The last gear of a metal-geared micro servo turns the output shaft and also limits its travel. Heights are from the gear's underside.

- Driving pinion: 10 teeth, module 0.25, 20°, shift +0.4, at 5.8 mm centres, with teeth from -0.3 to 2.8. Reduction 3.6:1.
- Shaft: brass, with a 3.65 mm knurled seat, entering from above.
- A bearing face, 6.5 mm across, stands over the gear at 2.8; 0.2 of end play is wanted.
- The housing's inner radius is 4.87.
- Two stop ribs hang from the housing, between radius 3.25 and 4.87, from a ceiling at 4.4 down to 2.9. Travel must end 100° either side of centre, where each rib's face lies parallel to the radius and 0.8 mm beyond it.
- Stall torque 0.177 N·m, at the teeth or against a stop.
- The factory hobs only module 0.3 and coarser; 500,000 a year.

Ten teeth at 3.6:1 make 36, with a shift of -0.2 to suit the 5.8 mm centres. The tips reach radius 4.7, inside the housing's 4.87. Thickness is 2.6, the 2.8 to the bearing face less the end play.

At stall the teeth carry 177 / 4.5 = 39 N, or about 39 / (2.6 × 0.25 × 0.35) = 173 MPa. Sintered 420 stainless stands that, and moulding it gives both these fine teeth and the stop lug in one piece.

The lug is 1.6 wide, so its sides meet the ribs at exactly 100°. It spans radius 3.4 to 4.6, between the bearing boss and the wall, and rises 1.4 to overlap the ribs by 1.1. It takes 177 / 4 = 44 N, which bends its root at 44 × 0.85 / 0.51 = 73 MPa.

The bore is reamed to 3.6, so the knurl bites by 0.05 on the diameter, with a 0.2 chamfer on the side where the shaft enters.

The model, in CadQuery:

```python
"""Output gear."""

import math
import cadquery as cq

LEAD_IN = 0.2


class Teeth:
    """Involute teeth of 20 degrees; the first is centred on +X."""

    def __init__(self, module, count, shift, backlash, angle=20):
        self.module = module
        self.count = count
        self.shift = shift
        self.backlash = backlash
        self.angle = angle

    @property
    def tip_d(self):
        return self.module * (self.count + 2 + 2 * self.shift)

    @property
    def root_d(self):
        return self.module * (self.count - 2.5 + 2 * self.shift)

    @property
    def base_d(self):
        return self.module * self.count * math.cos(math.radians(self.angle))

    @property
    def half_pitch(self):
        return 180 / self.count

    def half_tooth(self, d):
        """The angle from a tooth's middle to its flank, on the circle of diameter d."""
        a, b = math.radians(self.angle), math.acos(min(self.base_d / d, 1))
        thick = math.pi / 2 + 2 * self.shift * math.tan(a) - self.backlash / self.module
        return math.degrees(thick / self.count + math.tan(a) - a - math.tan(b) + b)


WHEEL_PLAY = 0.025
OUTPUT_TEETH = Teeth(0.25, 36, -0.2, WHEEL_PLAY)
OUTPUT_GEAR_T = 2.6
OUTPUT_GEAR_BORE = 3.6
LUG = (1.2, 1.6, 1.4)
LUG_R = 4.0


def polar(r, degrees):
    return r * math.cos(math.radians(degrees)), r * math.sin(math.radians(degrees))


def toothed(teeth):
    """A gear's section. Each gap ends in a round root, below the reach of the mating tips."""
    foot = max(teeth.root_d + teeth.module / 2, teeth.base_d)
    flank = (foot, (2 * foot + teeth.tip_d) / 3, teeth.tip_d)
    outline = cq.Workplane("XY").moveTo(*polar(foot / 2, -teeth.half_tooth(foot)))
    for k in range(teeth.count):
        middle = 2 * k * teeth.half_pitch
        rise, fall = ([polar(d / 2, middle + side * teeth.half_tooth(d)) for d in flank] for side in (-1, 1))
        outline = (
            outline.threePointArc(rise[1], rise[2])
            .threePointArc(polar(teeth.tip_d / 2, middle), fall[2])
            .threePointArc(fall[1], fall[0])
            .threePointArc(
                polar(teeth.root_d / 2, middle + teeth.half_pitch),
                polar(foot / 2, middle + 2 * teeth.half_pitch - teeth.half_tooth(foot)),
            )
        )
    return outline.close()


lug = cq.Workplane("XY", origin=(LUG_R, 0, OUTPUT_GEAR_T)).box(*LUG, centered=(True, True, False))

result = (
    toothed(OUTPUT_TEETH)
    .extrude(OUTPUT_GEAR_T)
    .faces(">Z")
    .workplane(origin=(0, 0, OUTPUT_GEAR_T))
    .cskHole(OUTPUT_GEAR_BORE, OUTPUT_GEAR_BORE + 2 * LEAD_IN, 90)
    .union(lug)
)
```
